A small toy robot steadies itself on a swivelling roller at each end, and this piece carries the roller, 9.5 in diameter and 4.2 wide, on a knurled steel pin, 2 x 10. Taking the swivel's axis and the floor as datum, it turns in a bore 7 across, chamfered 0.6 at its foot, whose lower face is 12 above the floor at the rear and 13.5 in front, and whose upper face, at 19.6, takes an 8 mm washer, 0.8 thick, that a 2.6 x 6 tapping screw holds on the piece; the front one must be free to rise 1.5 when the roller meets a floor joint. It may sweep no more than 11 from the axis, carries at most the toy's whole 5 N, and is needed 400,000 times a year.

The roller has to trail to follow the toy, and the sweep limit sets how far. A trail of 5.8 mm puts the roller's rim 5.8 + 4.75 = 10.6 mm from the axis, inside the 11 allowed.

ABS is enough. The full 5 N at that trail bends the 6.8 mm stem by 29 N mm, about 1 MPa. The stem flares by 0.5 mm at its root, where a knock would crack it. It ends at 19.9 mm, so the washer clamps on the stem and clears the bearing face by 0.3 mm. The body's top lies just under 12 mm, which lets the front fork rise its 1.5 mm.

The slot leaves 0.2 mm beside the roller at its top, and widens downward for draft. The pin is pressed into both cheeks. The mould parts through the stem, with slides for the slot and the screw's pilot hole.

CAD program (FreeCAD, mm):

```python
"""Castor fork. About the swivel's axis, from the floor; the roller trails toward -y."""

import math
import FreeCAD as App
import Part
from FreeCAD import Vector

X = Vector(1, 0, 0)
Z = Vector(0, 0, 1)
draft = 1
big_screw = dict(d=2.6, head=4.9, pilot=2.1, deep=13.6, clear=2.9, boss=5.2, well=5.4, tube=8, floor=1.6)
short_screw = 6
castor_trail = 5.8
roller_d, roller_width = 9.5, 4.2
fork_width, fork_top, fork_stem_d, fork_root = 10.4, 12, 6.8, 0.5
nose_bearing_top = 19.6
fork_stem_top = nose_bearing_top + 0.3
gear_pin_d = 2


def tan(angle):
    return math.tan(math.radians(angle))


def polygon(points):
    """A face with straight sides."""
    return Part.Face(Part.makePolygon([*points, points[0]]))


def side(x):
    """The fork's outline at x, seen from the side; it shrinks by the draft away from the middle."""
    outline = [(4.4, top), (-4.8, top), (-9.2, 6.2), (-8.8, 1.9), (-2.9, 1.7), (4.4, 8.2)]
    spots = [Vector(x, y, z) for y, z in outline]
    inset = abs(x) * tan(draft)
    corners = []
    for k, spot in enumerate(spots):
        # Inward normals of the sides before and after the corner
        a = X.cross(spot - spots[k - 1]).normalize()
        b = X.cross(spots[(k + 1) % len(spots)] - spot).normalize()
        inward = (a + b) * (1 / (1 + a.dot(b)))
        if k < 2:
            corners.append([spot + inward * inset])
        else:
            center = spot + inward * 2.4
            radius = 2.4 - inset
            middle = (a + b).normalize()
            corners.append([center - a * radius, center - middle * radius, center - b * radius])
    edges = []
    for k, corner in enumerate(corners):
        if len(corner) == 3:
            edges.append(Part.Arc(*corner).toShape())
        edges.append(Part.LineSegment(corner[-1], corners[(k + 1) % len(corners)][0]).toShape())
    return Part.Wire(edges)


def fork_slot():
    half = roller_width / 2 + 0.2
    wide = half + 23 * tan(draft)
    length = polygon([Vector(-4, y, z) for y, z in [(-12, -12), (6, -12), (6, 9.2), (-2.7, 9.8), (-4.9, 10), (-12, 10)]])
    width = polygon([Vector(x, -13, z) for x, z in [(wide, -12), (half, 11), (-half, 11), (-wide, -12)]])
    return length.extrude(Vector(8, 0, 0)).common(width.extrude(Vector(0, 20, 0)))


axle, top = (-castor_trail, roller_d / 2), fork_top - 0.05
r = fork_stem_d / 2
fork = Part.makeLoft([side(-fork_width / 2), side(0), side(fork_width / 2)], True, True)

# The stem flares at its root
profile = [(0, top - 0.5), (r + fork_root, top - 0.5), (r + fork_root, top), (r, top + fork_root), (r, fork_stem_top - 0.3), (r - 0.3, fork_stem_top), (0, fork_stem_top)]
stem = polygon([Vector(x, 0, z) for x, z in profile]).revolve(Vector(0, 0, 0), Z, 360)
fork = fork.fuse(stem).removeSplitter()

axle_hole = Part.makeCylinder((gear_pin_d - 0.02) / 2, 12, Vector(-6, *axle), X)
screw_hole = Part.makeCylinder(big_screw["pilot"] / 2, short_screw, Vector(0, 0, fork_stem_top - short_screw), Z)
fork = fork.cut(fork_slot()).cut(axle_hole).cut(screw_hole)

result = fork
Part.show(result)
```
